One hand movement has to clamp the seals of a gel tank. Origin: the lever's pivot axis; x forward, z up.
- Pivots in a carrier with inner faces at y = ±41.5 and sides 3.4 mm thick. The bores are 6.3 mm, each with a 5.3 mm slot to the rear for fitting, the lever swung 70° back.
- Pushes on a polycarbonate wall 37.35 mm behind the pivot; the wall leans back 0.75° toward the top.
- Clamp load is 175 N shut and about 200 N at the peak. Release must give at least 3 mm.
- The carrier offers a stop face at x = 7, up to z = 58. Above that, stay behind x = 12, and below z = 99.
- At most 40 N at the hand; stays shut by itself.
- Wet, up to 70 °C.
- Quantity: 10,000 a year.

Staying shut without a catch calls for an over-centre cam. The nose has a radius of 4.5 mm and its centre is 33 mm from the pivot. It stops 6° past centre, when the arms land on the carrier at x = 7. The seals then hold it there: even without friction, opening would take 175 x 33 x sin 6° / 80 = 7.5 N. A swing of 32° releases about 3.2 mm.

The grip is some 80 mm up. On centre, with friction of 0.2, the nose costs 200 x 0.2 x 37 / 80 = 19 N. The hand works hardest about 6° to either side, where the load is 175 N and the seals push back as well: 175 x 0.2 x 37 / 80 + 7.5 = 24 N, well inside 40 N.

Acetal slides well on polycarbonate and takes up little water. It is injection moulded as an open frame: two 3.4 mm arms, a hollow V-shaped cam across their full width to spread the load on the wall, and a cross grip. The arms step forward above the carrier but stay within x = 11.5.

The 6 mm stubs have a 1 mm flat, so they pass the slots only at the fitting angle.

CAD program (CadQuery, mm):

```python
"""Cam lever."""

from math import cos, radians, sin, tan
import cadquery as cq

FOOT_H = 3
TANK_H = 111
WALL = 3
TANK_DRAFT = 0.75
SLIGHT_DRAFT = 0.6
TANK_REAR = 2
RIDGE_X = 92
RISER_H = 5
GEL_SIZE = 100
GEL_T = 6.5
HUMP_W = 62
HUMP_H = 4
CORE_T = 23
CORD_D = 4
CORD_SQUEEZE = 0.9
GROOVE_DEPTH = 2.7
BLOCK_H = 96
RAIL_OUT = 2
PANEL_T = 3
PIVOT_BACK = 12
PIVOT_H = 38
STUB_D = 6
STUB_L = 3.8
STUB_FLAT = 1
ENTRY = 70
NOSE_R = 4.5
OVER_CENTRE = 6
CAM_L = 19
CAM_SPREAD = 22
LEVER_HALF, LEVER_T, HUB_R, GRIP_LOW, GRIP_KNEE, GRIP_TOP, GRIP_LEAN = 41, 3.4, 6.5, 71.5, 74.5, 83, 25
ELBOW_X, ELBOW_Z, ARM_FRONT = 2.5, 66, 11.5  # over the carrier the arms step forward to the grip, but stay behind x = 12
RIM_Z = FOOT_H + TANK_H
SEAT_Z = FOOT_H + WALL + RISER_H
SEAL_GAP = CORD_D - CORD_SQUEEZE - GROOVE_DEPTH
CORE_X = RIDGE_X - GEL_T - SEAL_GAP - CORE_T / 2
DAM_X = CORE_X - CORE_T / 2 - SEAL_GAP
BLOCK_X = DAM_X - GEL_T
PIVOT_X, PIVOT_Z = BLOCK_X - PIVOT_BACK, SEAT_Z + PIVOT_H
BACK_WALL_X = TANK_REAR + WALL + (RIM_Z - PIVOT_Z) * tan(radians(TANK_DRAFT))
CAM_THROW = ((PIVOT_X - BACK_WALL_X) * cos(radians(TANK_DRAFT)) - NOSE_R) / cos(radians(OVER_CENTRE))
STOP_X = PIVOT_BACK - RAIL_OUT - PANEL_T  # the carrier's stop face, from the pivot


def both_sides(half):
    return half + [(x, -y) for x, y in reversed(half)]


def cam_section(inset=0):
    """The V of the cam, its nose past centre; with an inset, its hollow.

    Points from the upper lip round the nose to the lower lip."""
    spread = tan(radians(CAM_SPREAD))
    r, length = NOSE_R - inset, CAM_L + inset
    tip = (-r * sin(radians(CAM_SPREAD)), r * cos(radians(CAM_SPREAD)))
    lip = (length, tip[1] + (length - tip[0]) * spread)
    turn = radians(TANK_DRAFT - OVER_CENTRE)
    points = [lip, tip, (-r, 0), (tip[0], -tip[1]), (lip[0], -lip[1])]
    return [
        ((x - CAM_THROW) * cos(turn) - y * sin(turn), (x - CAM_THROW) * sin(turn) + y * cos(turn))
        for x, y in points
    ]


def cam_body(inset=0):
    upper, upper_tip, nose, lower_tip, lower = cam_section(inset)
    return (
        cq.Workplane("XZ")
        .moveTo(*upper)
        .lineTo(*upper_tip)
        .threePointArc(nose, lower_tip)
        .lineTo(*lower)
        .close()
        .extrude(LEVER_HALF, both=True)
    )


def grip_body():
    """A bent plate with rounded ends."""
    half, bend, lean = LEVER_T / 2, 12, radians(GRIP_LEAN)
    x, top = STOP_X + half, GRIP_TOP + HUMP_H
    top_x = x - (top - GRIP_KNEE) * tan(lean)
    bend_x, bend_z = x - bend, GRIP_KNEE - bend * tan(lean / 2)
    dx, dz = half * cos(lean), half * sin(lean)
    front, back = bend + half, bend - half
    return (
        cq.Workplane("XZ")
        .moveTo(x - half, GRIP_LOW)
        .threePointArc((x, GRIP_LOW - half), (x + half, GRIP_LOW))
        .lineTo(x + half, bend_z)
        .threePointArc(
            (bend_x + front * cos(lean / 2), bend_z + front * sin(lean / 2)),
            (bend_x + front * cos(lean), bend_z + front * sin(lean)),
        )
        .lineTo(top_x + dx, top + dz)
        .threePointArc((top_x - dz, top + dx), (top_x - dx, top - dz))
        .lineTo(bend_x + back * cos(lean), bend_z + back * sin(lean))
        .threePointArc(
            (bend_x + back * cos(lean / 2), bend_z + back * sin(lean / 2)),
            (x - half, bend_z),
        )
        .close()
        .extrude(LEVER_HALF, both=True)
    )


def arm_body():
    """From the cam's lower lip, up the front and down the back to its upper lip. The flat at STOP_X lands on the carrier."""
    section = cam_section()
    upper, lower = section[0], section[-1]
    flat = BLOCK_H - PIVOT_H
    hub = HUB_R * cos(radians(45))
    return (
        cq.Workplane("XZ")
        .moveTo(*lower)
        .lineTo(0, -HUB_R)
        .threePointArc((hub, -hub), (HUB_R, 0))
        .lineTo(HUB_R, flat - 11)
        .lineTo(STOP_X, flat - 7)
        .lineTo(STOP_X, flat + 1)
        .lineTo(ARM_FRONT, flat + 5)
        .lineTo(ARM_FRONT, GRIP_LOW)
        .lineTo(STOP_X, GRIP_TOP - 2)
        .lineTo(STOP_X, GRIP_LOW)
        .lineTo(ELBOW_X, ELBOW_Z)
        .lineTo(*upper)
        .close()
        .extrude(LEVER_HALF, both=True)
    )


def hump(half, top):
    """Outline that trims the lever, seen along x: square shoulders at the height top, an arc between them."""
    r = 2
    return (
        cq.Workplane("YZ")
        .moveTo(-HUMP_W / 2, top)
        .threePointArc((0, top + HUMP_H), (HUMP_W / 2, top))
        .lineTo(half - r, top)
        .tangentArcPoint((half, top - r), relative=False)
        .lineTo(half, top - GEL_SIZE)
        .lineTo(-half, top - GEL_SIZE)
        .lineTo(-half, top - r)
        .tangentArcPoint((-half + r, top), relative=False)
        .close()
    )


slope = tan(radians(SLIGHT_DRAFT))
cam = cam_body()

# open between the arms, but for cam and grip
gap = (
    cq.Workplane("XY", origin=(0, 0, -GRIP_TOP))
    .polyline(both_sides([(x, LEVER_HALF - LEVER_T + x * slope) for x in (20, -40)]))
    .close()
    .extrude(3 * GRIP_TOP)
)
lever = (
    arm_body()
    .union(cam)
    .cut(gap)
    .union(cam.cut(cam_body(LEVER_T)))
    .union(grip_body())
)

outside = (
    cq.Workplane("XY", origin=(0, 0, -GRIP_TOP))
    .polyline(both_sides([(x, LEVER_HALF - abs(x) * slope) for x in (20, 0, -40)]))
    .close()
    .extrude(3 * GRIP_TOP)
)
lever = lever.intersect(outside).intersect(
    hump(LEVER_HALF + 0.5, GRIP_TOP).extrude(2 * CAM_THROW, both=True)
)

# pivot stubs
stub = (
    cq.Workplane("XZ")
    .transformed(offset=(0, 0, LEVER_HALF - 1), rotate=(0, 0, -ENTRY))
    .circle(STUB_D / 2)
    .extrude(STUB_L + 1)
    .moveTo(0, STUB_FLAT - STUB_D)
    .rect(STUB_D, STUB_D)
    .extrude(STUB_L + 1, combine="cut")
)
lever = lever.union(stub).union(stub.mirror("XZ"))

result = lever
```
